The metal cuff of a prosthetic hand must sit softly on the forearm. Two linings a year are wanted.

The cuff is a C, 56 mm long along the arm. Inside it has a flat web 22 mm wide, two quarter bends of 24 mm radius, and straight legs of 42 and 22 mm. Screw heads stand up to 2 mm inside it, and a key must reach them with the lining in place:
- four M2, 13 × 12 mm apart, in the middle of the web;
- four M2.5 on the long leg, 45 mm apart along the arm, 4.5 and 23.5 mm from the bend;
- one M3 on the long leg's centreline, 5.5 mm from its edge.

The arm is about 60 mm thick and turns up to 4° in the cuff as the wrist tilts. It presses on one leg with up to 47 N. Skin and sweat touch the lining.

The thickness follows from the screw heads: a 3 mm foam sheet stands 1 mm higher than the tallest, which are 2 mm. The arm's turning is more than it can take alone. At the cuff's ends, 28 mm from its middle, 4° is 2 mm of movement. Closed-cell foam pressed from 3 mm to 1 mm pushes back with some 200 kPa, as the air in its cells is squeezed to a third, and that is five times the arm's pressure on the short leg. The lining gives way by less than 1 mm there, and the flesh of the arm by the rest. Between the legs it leaves 64 mm for a 60 mm arm.

Foam is cut flat and pressed into the cuff, where it is glued. Along its middle the blank measures 42 + 22 + 22 mm of straight and two arcs of 35 mm, about 157 mm in all, by 56 mm. It covers the whole inside, so the arm rests on foam and not on metal.

Nine round holes let the heads lie sunk and a key pass: 5 mm for M2, 6 mm for M2.5 and 7 mm for M3. On the short leg alone, 47 N over 56 × 22 mm is 38 kPa. Closed-cell polyethylene foam of about 30 kg/m³ loses roughly a quarter of its thickness under that, so some 2.2 mm stay between arm and metal. It doesn't soak up sweat either, as an open-cell foam would. Buy a grade that is sold for lining splints, next to the skin.

The part in CadQuery (millimetres):

```python
"""Liner. The screw heads lie sunk in its holes, where a key reaches them."""

import cadquery as cq

CUFF_L, CUFF_T, CUFF_R, CUFF_FLAT, CUFF_TOP_L, CUFF_BOTTOM_L, LINER_T = 56, 2, 25, 22, 42, 22, 3
SLIDE_SCREWS = (13, 12)
ARM_STRAP_LAP = 11
BOARD_HOLES = (45, 19)
CASE_W = 30

CUFF_BEND_Y, CUFF_HALF = CUFF_T / 2 + CUFF_R, CUFF_FLAT / 2 + CUFF_R  # where its legs begin, and their height from the middle
CASE_Y = CUFF_BEND_Y + CASE_W / 2 - 1
ARM_STRAP_SCREW = (CUFF_L / 2, CUFF_BEND_Y + CUFF_TOP_L - ARM_STRAP_LAP / 2)

top_end, bottom_end = CUFF_BEND_Y + CUFF_TOP_L, CUFF_BEND_Y + CUFF_BOTTOM_L
flat = CUFF_FLAT / 2
outer = CUFF_HALF - CUFF_T / 2
inner = outer - LINER_T

liner = (
    cq.Workplane("YZ")
    .moveTo(top_end, outer)
    .lineTo(CUFF_BEND_Y, outer)
    .tangentArcPoint((CUFF_T, flat), relative=False)
    .lineTo(CUFF_T, -flat)
    .tangentArcPoint((CUFF_BEND_Y, -outer), relative=False)
    .lineTo(bottom_end, -outer)
    .lineTo(bottom_end, -inner)
    .lineTo(CUFF_BEND_Y, -inner)
    .tangentArcPoint((CUFF_T + LINER_T, -flat), relative=False)
    .lineTo(CUFF_T + LINER_T, flat)
    .tangentArcPoint((CUFF_BEND_Y, inner), relative=False)
    .lineTo(top_end, inner)
    .close()
    .extrude(CUFF_L)
)

# Each hole is 2 * d + 1 wide, for a screw of size d
cuff_holes = (
    cq.Workplane("XZ", origin=(CUFF_L / 2, CUFF_T - 1, 0))
    .rarray(*SLIDE_SCREWS, 2, 2)
    .circle((2 * 2 + 1) / 2)
    .extrude(-(LINER_T + 2))
)
case_holes = (
    cq.Workplane("XY", origin=(CUFF_L / 2, CASE_Y, inner - 1))
    .rarray(*BOARD_HOLES, 2, 2)
    .circle((2 * 2.5 + 1) / 2)
    .extrude(LINER_T + 2)
)
strap_hole = (
    cq.Workplane("XY", origin=(*ARM_STRAP_SCREW, inner - 1))
    .circle((2 * 3 + 1) / 2)
    .extrude(LINER_T + 2)
)

result = liner.cut(cuff_holes).cut(case_holes).cut(strap_hole)
```
